In a robot joint's actuator, one small part has to hold the motor shaft's rear bearing and carry the brake. Thirty are needed a year.

Datum: the end face of the motor housing, plus to the rear. The housing is 84 mm outside and 70.06 mm in the bore, with four M3 threads on a 77 mm circle. The windings end at -4.

The bearing, 30 x 42 x 7 mm, lies from -4 to 3 and is pressed on the shaft. Its outer ring must be free to slide, pushed forward by a wave washer of 38.5 x 41.5 mm that is 0.5 mm high when fitted. The brake, 84 mm across, bolts on behind with the same four screws, and its face belongs at 5. It brakes with 2 N m. The 30 mm shaft runs through.

Concentricity is the point here: the bearing must sit true to the motor's bore, or the shaft runs off-centre in the windings. The part is a ring turned from 6061, with spigot and bearing seat cut in one chucking.

The spigot is 70 mm across and enters the housing by 3 mm, which leaves 1 mm to the windings. Its play of 0.06 mm in the bore lets it slip in, and keeps the bearing seat within 0.03 mm of the bore's axis. The bearing seat is 42.02 mm, a sliding fit, so the washer can push the outer ring and take up the play. Behind it a lip 1.5 mm thick narrows to 38.5 mm: enough ledge for the washer, with room for the shaft.

The flange is 84 mm across and 5 mm thick, flush with housing and brake. Four plain 3.4 mm holes let the brake's long screws reach the housing, so the ring needs no screws of its own. Strength isn't in question: 2 N m is 13 N at each screw.

The part in FreeCAD (millimetres):

```python
"""Brake seat. Z runs to the rear; the motor housing's end face, the brief's datum, lies at z = 91."""

import math
import FreeCAD as App
import Part
from FreeCAD import Vector

CLEARANCE = {2: 2.4, 2.5: 2.9, 3: 3.4, 4: 4.5, 5: 5.5, 6: 6.6}
ACT_SCREWS = 8
MOTOR_D = 84
MOTOR_TOP = 91
MOTOR_PCD = 77
STATOR_D = 70
ROTOR_BEARING = (30, 42, 7)
REAR_BEARING_Z = 87
BRAKE_Z = 96


def half_section(*corners):
    """The face to revolve about Z, from corners (diameter, z) or (diameter, z, chamfer)."""
    plain, points = [Vector(c[0] / 2, 0, c[1]) for c in corners], []
    for k, corner in enumerate(corners):
        sides = (plain[k - 1], plain[(k + 1) % len(plain)])
        points += [plain[k] + (p - plain[k]).normalize() * corner[2] for p in sides] if len(corner) > 2 else [plain[k]]
    return Part.Face(Part.makePolygon(points + points[:1]))


def polar(d, count, start=0):
    angles = [math.radians(start + k * 360 / count) for k in range(count)]
    return [(d / 2 * math.cos(a), d / 2 * math.sin(a)) for a in angles]


def drill(shape, d, depth, points, z):
    return shape.cut([Part.makeCylinder(d / 2, depth, Vector(x, y, z), Vector(0, 0, -1)) for x, y in points])


HALF_STEP = 180 / ACT_SCREWS

lip, floor, spigot = ROTOR_BEARING[1] - 3.5, REAR_BEARING_Z + ROTOR_BEARING[2] + 0.5, MOTOR_TOP - 3
section = half_section(
    (ROTOR_BEARING[1] + 0.02, spigot, 0.4),
    (STATOR_D, spigot, 0.5),
    (STATOR_D, MOTOR_TOP),
    (MOTOR_D, MOTOR_TOP, 0.3),
    (MOTOR_D, BRAKE_Z, 0.3),
    (lip, BRAKE_Z),
    (lip, floor),
    (ROTOR_BEARING[1] + 0.02, floor),
)
seat = section.revolve(Vector(0, 0, 0), Vector(0, 0, 1), 360)
seat = drill(seat, CLEARANCE[3], BRAKE_Z - MOTOR_TOP, polar(MOTOR_PCD, 4, HALF_STEP), BRAKE_Z)

result = seat
Part.show(result)
```
